Design the load plate of a lifter for 80 kg. Crates are 400 mm wide and 300 mm deep, but a compact load may stand with its centre 150 mm to one side. Users also want to set loose 6 mm pegs against rolling loads.

The datum is the centre line and the front of two upright lugs; x runs forward. The lugs are 8 mm thick with inner faces 50 mm each side, and rise past the plate behind x 0. Level arms run forward from them in line, to x 350, and carry the plate. Bars between the arms have M6 threads at x 108 and 142 on the centre line, and at x 174 and 322, 32 mm each side. At the plate's height, other carriage parts end at x -25; from 2 mm above the mat they reach x -5, and from 75 mm above it x -2.

A 2 mm rubber mat covers the top, with M5 countersunk screws at x 164 and 184, 161 mm each side, and at x 322, 118 mm each side. The legs below reach 250 mm each side and x 362; pass them by 10 mm at most. 200 a year.

The plate overhangs its arms by 192 mm on each side, so bending across the arms sets the thickness. With the load 150 mm out, the moment at the arm's outer face is 785 × (150 - 58) = 72 N·m. In 6 mm sheet over the 367 mm ahead of the lugs that is 33 MPa, or about twice that if only half the length helps. 5052 yields near 190.

The plate is 500 × 387 mm with 10 mm corners, as wide as the legs, and runs from x -19 to 368. Two notches, 10 mm wide, let the lugs through with 1 mm clear.

It stays flat, so laser cutting does the outline, the notches and two rows of ten 6.4 mm peg holes at 50 mm pitch. The screw holes are then drilled in a jig: six countersunk for M6, so that the heads lie flush, and six tapped M5. The M5 holes get a smaller countersink, since the mat takes the rest of those heads.

The peg holes have 0.4 mm of play: at 6.0 mm a 6 mm peg would jam or not go in. The mat's designer is asked for the same 6.4 mm holes. Since the holes go right through, the pegs need a collar, 10 mm across, that rests on the mat. Below it they may be 8 mm long, the thickness of mat and plate, so that none stands out over the legs.

CAD program (CadQuery, mm):

```python
"""Platform plate.

x is 370 more here than from the brief's datum, the front of the lugs; z runs up from the plate's underside.
"""

import cadquery as cq

SIDES = (1, -1)  # left, right
CLEARANCE = {3: 3.4, 4: 4.5, 5: 5.5, 6: 6.6, 8: 9}


def both(points):
    """The points on the left, then their images on the right."""
    return [(x, side * y) for side in SIDES for x, y in points]


HALF_WIDTH = 250
CHEEK_T, CHEEK_INSIDE = 4, 46
CHEEK_OUTSIDE = CHEEK_INSIDE + CHEEK_T
PLATFORM_REAR, PLATFORM_FRONT, PLATFORM_R = 351, 738, 10
PLATE_T = 6
MAT_T = 2
PEG_ROWS, PEG_PITCH, PEG_COUNT, PEG_HOLE = (466, 622), 50, 10, 6.4  # for loose 6 mm pegs with a collar
PEGS = [(x, (k - (PEG_COUNT - 1) / 2) * PEG_PITCH) for x in PEG_ROWS for k in range(PEG_COUNT)]
ARM_T = 8
ARM_LUG_X = 370
TIE_BAR = (495, 50, 2 * CHEEK_OUTSIDE, [(-17, 0), (17, 0)])
CROSS_BAR = (544, 40, 130, both([(0, 32)]))
FRONT_BAR = (692, 30, 130, both([(0, 32)]))
PLATE_BOLTS = [(bar[0] + x, y) for bar in (TIE_BAR, CROSS_BAR, FRONT_BAR) for x, y in bar[3]]  # the mat covers all but the first two
MAT_BOLTS = both([(534, 161), (554, 161), (692, 118)])

inner, outer, end = CHEEK_OUTSIDE - 1, CHEEK_OUTSIDE + ARM_T + 1, ARM_LUG_X + 1

plate = (
    cq.Workplane("XY")
    .center((PLATFORM_REAR + PLATFORM_FRONT) / 2, 0)
    .rect(PLATFORM_FRONT - PLATFORM_REAR, 2 * HALF_WIDTH)
    .extrude(PLATE_T)
    .edges("|Z")
    .fillet(PLATFORM_R)
)

# Notches in the rear edge for the cheeks and arms
plate = (
    plate.faces(">Z")
    .workplane(origin=(0, 0, 0))
    .pushPoints(both([(PLATFORM_REAR, (inner + outer) / 2)]))
    .rect(2 * (end - PLATFORM_REAR), outer - inner)
    .cutThruAll()
)

plate = plate.faces(">Z").workplane(origin=(0, 0, 0)).pushPoints(PEGS).hole(PEG_HOLE)

# For ISO 10642 heads
plate = (
    plate.faces(">Z")
    .workplane(origin=(0, 0, 0))
    .pushPoints(PLATE_BOLTS)
    .cskHole(CLEARANCE[6], 2.24 * 6, 90)
)

# M5 threads; these heads lie flush in the mat
plate = (
    plate.faces(">Z")
    .workplane(origin=(0, 0, 0))
    .pushPoints(MAT_BOLTS)
    .cskHole(5, 2.24 * 5 - 2 * MAT_T, 90)
)

result = plate
```
